- The pane over an upward camera that steers a cleaning robot by the ceiling.
- Datum: the ledge that the pane lies on, on the lens's axis. The ledge surrounds a hole 14.2 mm across.
- Round the pane is a cover disc, 1.4 mm thick, with a hole 16.2 mm across.
- The wide-angle lens ends 2.4 mm below the ledge.
- The pane must give a clear, undistorted picture and keep dust off the lens. Nothing may stand above the cover disc.
- Dry rooms, dusted with a cloth; no load beyond a fingertip.
- 60,000 pieces a year.

A sharp picture decides the material. Acrylic, here in a dark tint, passes one and is harder to scratch than polycarbonate, and a fingertip is no test of its lower toughness. Both halves of the mould are polished, and both faces are flat and parallel, so the pane does not bend the picture.

The disc is 15.9 mm across, 0.15 mm clear of the hole on each side. It overlaps the ledge by 0.85 mm all round, which is where the glue goes, outside the lens's view.

It is 1.2 mm thick and so lies 0.2 mm below the cover disc's face, where a cloth presses on it less. The lower edge has a 0.2 mm chamfer, which eases it into the hole and leaves a little room for surplus glue.

The model, in build123d:

```python
"""Camera window."""

import math
from functools import partial
from build123d import *

FINE = 0.6
LENS_D = 16
ADD = Mode.ADD
ASIDE = Mode.PRIVATE


def way(angle):
    return Vector(math.cos(math.radians(angle)), math.sin(math.radians(angle)))


def heading(v):
    return math.degrees(math.atan2(v.Y, v.X))


def slope(angle):
    return math.tan(math.radians(angle))


def arc(centre, r, a0, a1):
    return Edge.make_three_point_arc(*(centre + way(a) * r for a in (a0, (a0 + a1) / 2, a1)))


def hull_sketch(circles, grow=0):
    if len(circles) == 1:
        x, y, r = circles[0]
        return Face(Wire.make_circle(r + grow, Plane((x, y, 0))))
    outer = [max(circles, key=lambda c: c[0] * math.cos(t) + c[1] * math.sin(t) + c[2]) for t in (math.radians(k + 0.3) for k in range(360))]
    ring = [(Vector(*c[:2]), c[2] + grow) for k, c in enumerate(outer) if c != outer[k - 1]]
    pairs = list(zip(ring, ring[1:] + ring[:1]))
    normals = [heading(q - p) - math.degrees(math.acos((r - s) / (q - p).length)) for (p, r), (q, s) in pairs]
    edges = []
    for k, ((p, r), (q, s)) in enumerate(pairs):
        edges += [arc(p, r, normals[k - 1], normals[k - 1] + (normals[k] - normals[k - 1]) % 360), Edge.make_line(p + way(normals[k]) * r, q + way(normals[k]) * s)]
    return Face(Wire(edges))


def hull(*circles):
    """A band drawn taut round circles (x, y, r)."""
    return partial(hull_sketch, circles)


def disc(at, d):
    return hull((*at, d / 2))


def pad(outlines, z0, z1, draft=FINE, mode=ADD, on=Plane.XY):
    """Extrudes outlines from z0 to z1, narrowing by the draft."""
    solids = []
    for outline in outlines if isinstance(outlines, list) else [outlines]:
        foot, head = on.offset(z0) * outline(0), on.offset(z1) * outline(-abs(z1 - z0) * slope(draft))
        solids.append(Solid.make_loft([foot.outer_wire(), head.outer_wire()], ruled=True) if draft else Solid.extrude(foot, on.z_dir * (z1 - z0)))
    if mode != ASIDE:
        add(solids, mode=mode)
    return solids


with BuildPart() as window:
    pad(disc((0, 0), LENS_D - 0.1), 0, 1.2, 0)
    chamfer(window.edges().sort_by(Axis.Z)[0], 0.2)

result = window.part
```
